A drone's battery of 14.7 kg is lowered into a sheet-metal cradle. On one side it needs a rail that guides it down and a catch that keeps it there. Heights count from the cradle's floor; depths from the cheek's inner face toward the pack.

- Cheek: two M5 screws on its centre line, at heights 23 and 73 mm; it ends at 87 mm. Screw heads must clear the pack.
- Pack: its side is at depth 10.3 mm. A groove, 40.6 mm wide with its floor at 16.3 mm, runs from the pack's foot up to 223 mm.
- A notch in the groove's floor, 3 mm deep, spans heights 188 to 200 mm; its lower edge is undercut by 0.4 mm.
- In gusts the pack may pull up with 300 N.
- One thumb releases it; no tools, no loose pieces.
- Outdoors; 20,000 a year.

Rail, spring and catch can be one moulding. PA6-GF30 is stiff enough to guide the pack and bends enough for a snap.

The rail is 40 mm wide and 16 mm deep, with 0.3 mm of play in the groove. Near the top it narrows to 30 mm, so the pack finds it easily. The lower part is cored from both sides to a 2.5 mm web. Both screw heads lie in wells, on 9 mm of plastic.

Above height 90 mm the rail thins to a spring arm about 99 mm long, tapering from 5 to 3 mm. Bending it 2.8 mm, which frees the barb even with the play taken up, strains the root by about 0.2 % and takes roughly 10 N.

The barb reaches 2.5 mm into the notch. Its lower face is undercut by 0.4 mm to match, so a pull on the pack draws it further in. It sits 1 mm higher than the notch's lower edge: with the pack on the cradle's floor, the barb's tip is at height 189.0 mm and the notch's lip at 188.36 mm, so it snaps in with 0.64 mm to spare. Level with the notch, the tip would be 0.36 mm too low, and bending the arm lifts it by only about 0.15 mm. In return, the pack can rise 1 mm before it is held.

The arm's top turns outward over the cheek into an upright paddle for the thumb, 10 to 17 mm beyond the cheek's inner face and up to height 242 mm. A lip that ended level with the cheek would stand only about 10 mm clear of the pack, with no upright face to push. The paddle leaves the thumb 20 to 22 mm beside the pack; whether a thumb can work it there, in a glove too, needs a trial. The rail's flat back ends at height 88 mm, just above the cheek.

CAD program (CadQuery, mm):

```python
"""Battery latch. Its barb is undercut, so a pull draws it further in. One thumb pushes the paddle outward while the other hand lifts the battery. z = 0 lies 68 mm above the cradle's floor."""

import math
import cadquery as cq

SIDES = (1, -1)
CLEAR = {3: 3.4, 4: 4.5, 5: 5.5, 6: 6.6, 8: 9}  # clearance holes, ISO 273
MOULD_DRAFT, RIB_WALL = 0.6, 2.5  # small mouldings
LEAN = math.tan(math.radians(MOULD_DRAFT))
PLAY = 0.3
BATTERY_Z = (-68, 178)
HANDLE_Z = 244
GUIDE_T = 16
GUIDE_SCREWS = (-45, 5)
GUIDE_SEAT = 9
LATCH_Z = 120
BARB = 2.5
UNDERCUT = 0.4
RAIL_W, RAIL_LEAD = {1: 40, -1: 26}, 5  # 1 is this latch, -1 the plain rail on the pack's other side; they differ, so a pack that is turned round doesn't go in
GUIDE_WELL = 10


def outline(corners, offset):
    """A wire through corners (x, z) or (x, z, radius), at an offset from the XZ plane."""
    points = [cq.Vector(c[0], c[1]) for c in corners]
    path = cq.Workplane("XZ").workplane(offset=offset)
    for k, here in enumerate(points):
        radius = sum(corners[k][2:])
        back, on = (points[k - 1] - here).normalized(), (points[(k + 1) % len(points)] - here).normalized()
        half = back.getAngle(on) / 2
        run = radius / math.tan(half) if radius else 0
        start = here + back * run
        path = path.lineTo(start.x, start.y) if k else path.moveTo(start.x, start.y)
        if radius:
            middle, end = here + (back + on).normalized() * (radius / math.sin(half) - radius), here + on * run
            path = path.threePointArc((middle.x, middle.y), (end.x, end.y))
    return path.close().val()


def oblong(x, y, radius=0):
    return [(x[0], y[0], radius), (x[1], y[0], radius), (x[1], y[1], radius), (x[0], y[1], radius)]


def shrunk(corners, by):
    """An outline with every side moved inward."""
    points, out = [cq.Vector(c[0], c[1]) for c in corners], []
    sense = sum(points[k - 1].cross(here).z for k, here in enumerate(points))
    for k, here in enumerate(points):
        back, on = (points[k - 1] - here).normalized(), (points[(k + 1) % len(points)] - here).normalized()
        inward, radius = by * math.copysign(1, on.cross(back).z * sense), sum(corners[k][2:])
        moved = here + (back + on) * (inward / back.cross(on).Length)
        out.append((moved.x, moved.y, radius and max(radius - inward, 0.5)))
    return out


def tapered(corners, span, lean=LEAN):
    """Extrudes an outline with draft: it has its size at the first height, and shrinks toward the second."""
    wires = [outline(shrunk(corners, abs(z - span[0]) * lean), z) for z in span]
    return cq.Workplane(obj=cq.Solid.makeLoft(wires, True))


def two_way(corners, half, lean=LEAN):
    """Extrudes an outline with draft to both sides of a parting plane."""
    wires = [outline(shrunk(corners, abs(z) * lean), z) for z in (-half, 0, half)]
    return cq.Workplane(obj=cq.Solid.makeLoft(wires, True))


def rods(x, d, length):
    """Round bosses or holes along x, at the guide's screws."""
    return cq.Workplane("YZ", origin=(x, 0, 0)).pushPoints([(0, z) for z in GUIDE_SCREWS]).circle(d / 2).extrude(length)


def battery_rail(side, top):
    """A ribbed rail for the battery's groove, with that outline at its top, where both its edges taper. x runs inward from the cradle's cheek."""
    half, foot, inside = RAIL_W[side] / 2, BATTERY_Z[0] + 5, (3, GUIDE_T - 3)
    middle = sum(GUIDE_SCREWS) / 2
    rail = two_way([(-1, 20), (-1, foot), (GUIDE_T, foot), *top], half)
    # flat against the cheek; the paddle reaches out above it
    rail = rail.cut(
        cq.Workplane("XY", origin=(-2, 0, foot - 1)).box(2, 2 * half + 2, 22 - (foot - 1), centered=(False, True, False))
    )
    for edge in SIDES:
        rail = rail.cut(
            cq.Workplane("YZ")
            .polyline([
                (edge * half, LATCH_Z - 25),
                (edge * (half - RAIL_LEAD), LATCH_Z - 3),
                (edge * (half - RAIL_LEAD), HANDLE_Z),
                (edge * half, HANDLE_Z),
            ])
            .close()
            .extrude(50, both=True)
        )
    # cored out from both sides, down to a web on the parting plane
    for pocket in (oblong(inside, (foot + 3, middle - 1.5), 1.5), oblong(inside, (middle + 1.5, 19), 1.5)):
        for face in SIDES:
            rail = rail.cut(tapered(pocket, (face * RIB_WALL / 2, face * half), -LEAN))
    return (
        rail.union(rods(1, GUIDE_WELL + 4, GUIDE_T - 2))
        .cut(rods(0, CLEAR[5], GUIDE_SEAT))
        .cut(rods(GUIDE_SEAT, GUIDE_WELL, GUIDE_T))
    )


t, tip, barb = GUIDE_T, GUIDE_T + PLAY + BARB, LATCH_Z + 1  # the barb sits 1 mm above the notch's lower edge, so that it snaps in
paddle = [(t - 8, LATCH_Z + 26, 10), (t - 26, LATCH_Z + 36, 6), (t - 28, LATCH_Z + 54, 2), (t - 33, LATCH_Z + 54, 2), (t - 31, LATCH_Z + 32, 8), (t - 11, LATCH_Z + 21, 6)]

result = battery_rail(1, [(t, barb + UNDERCUT), (tip, barb), (tip, barb + 2), *paddle, (t - 3, LATCH_Z + 6, 10), (t - 5, 22, 4)])
```
